A floor robot's front caster swivels on this stem. All heights are above the floor.

The caster's plastic fork has a 3.92 bore from 20.5 to 28 and turns with the stem. The body's plastic socket has a 4.15 bore from 28 to 38; the fork's top bears on its lower end and takes the weight. The caster's roller is 18 across, with its axis 6 behind the stem, so it rises to 18. Its pin snaps into the fork from below, and is pulled out downward for cleaning. Above the socket the room is free up to 58.

Worst load: the whole robot on the caster, 35 N at the roller, with 18 N of sideways scrub at the floor. The caster must not drop out when the robot is picked up. It gets wet when mopping. We need 60,000 a year.

Bending at the socket's mouth, 28 above the floor, is the check that the stem must pass. The moment is at most 35 x 6 + 18 x 28 = 714 N mm. On a 4 mm round that is 714 / 6.28 = 114 MPa, easy for steel. The same 4 mm presses into the fork by 0.08 and turns in the socket with 0.15 of play.

A headed pin suits this: C10C wire is upset in one blow, the groove is rolled, and no bar is turned away. Zinc plating covers the wet floors.

The head, 7 across and 1.4 high, stops the fork from slipping down off the stem. It ends at 19.1, above the roller.

The shank is 20 long. A groove 3.2 across and 0.65 wide begins 17.6 above the head, which is 0.1 over the socket's top. A standard retaining clip there holds the caster in when the robot is lifted. It carries the caster's own weight, and the pull when the roller is taken out for cleaning. Even 50 N on half of the groove's 4.5 mm² shoulder is only 22 MPa.

The model, in build123d:

```python
"""Caster stem, head down; z = 0 is the head's upper face, 20.5 above the floor."""

from build123d import *

DRAFT = 1
SOCKET_Z = 38
STEM_D = 4
STEM_L = 20
STEM_HEAD = (7, 1.4)
STEM_Z = 20.5


def shape(points, corner=0, grow=0):
    with BuildSketch() as s:
        with BuildLine():
            Polyline(*points, close=True)
        make_face()
        if corner:
            fillet(s.vertices(), corner)
        if grow:
            offset(amount=grow)
    return s.sketch


def discs(places, d):
    with BuildSketch() as s:
        with Locations(*[p[:2] for p in places]):
            Circle(d / 2)
    return s.sketch


def disc(d, x=0, y=0):
    return discs([(x, y)], d)


def joined(*sketches, less=(), within=None, twin=False):
    """Sketches united, less others; twin repeats them on the other side."""
    with BuildSketch() as s:
        for sketch in sketches:
            add(sketch)
        for sketch in less:
            add(sketch, mode=Mode.SUBTRACT)
        if within:
            add(within, mode=Mode.INTERSECT)
        if twin:
            mirror(about=Plane.XZ)
    return s.sketch


def prism(sketch, z0, z1, angle=DRAFT, on=Plane.XY):
    """The sketch has its size at z0 and narrows by the draft angle toward z1."""
    plane = on.offset(z0)
    way = on.z_dir * (1 if z1 > z0 else -1)
    with BuildPart() as p:
        for face in sketch.faces():
            with BuildPart():
                extrude(plane * face, amount=abs(z1 - z0), dir=way)
                if angle:
                    sides = [f for f in faces() if abs(f.normal_at().dot(way)) < 0.01]
                    draft(sides, Plane(plane.origin, z_dir=way), angle)
    return p.part


def cut(sketch, z0, z1, angle=DRAFT, on=Plane.XY):
    add(prism(sketch, z0, z1, angle, on), mode=Mode.SUBTRACT)


def turned(profile):
    """A solid of revolution about z through (radius, z) points, closed along the axis."""
    with BuildPart() as p:
        revolve(Plane.XZ * shape([(0, profile[0][1]), *profile, (0, profile[-1][1])]), Axis.Z)
    return p.part


STEM_GROOVE, STEM_CLIP = SOCKET_Z - STEM_Z + 0.1, (3.2, 0.65)  # for a DIN 6799 3.2 clip


def stem_profile():
    r, (head, high) = STEM_D / 2, STEM_HEAD
    return [(head / 2 - 0.4, -high), (head / 2, 0.4 - high), (head / 2, 0), (r, 0), (r, STEM_L - 0.4), (r - 0.4, STEM_L)]


with BuildPart() as p:
    add(turned(stem_profile()))
    cut(joined(disc(STEM_D + 1), less=[disc(STEM_CLIP[0])]), STEM_GROOVE, STEM_GROOVE + STEM_CLIP[1], 0)

result = p.part
```
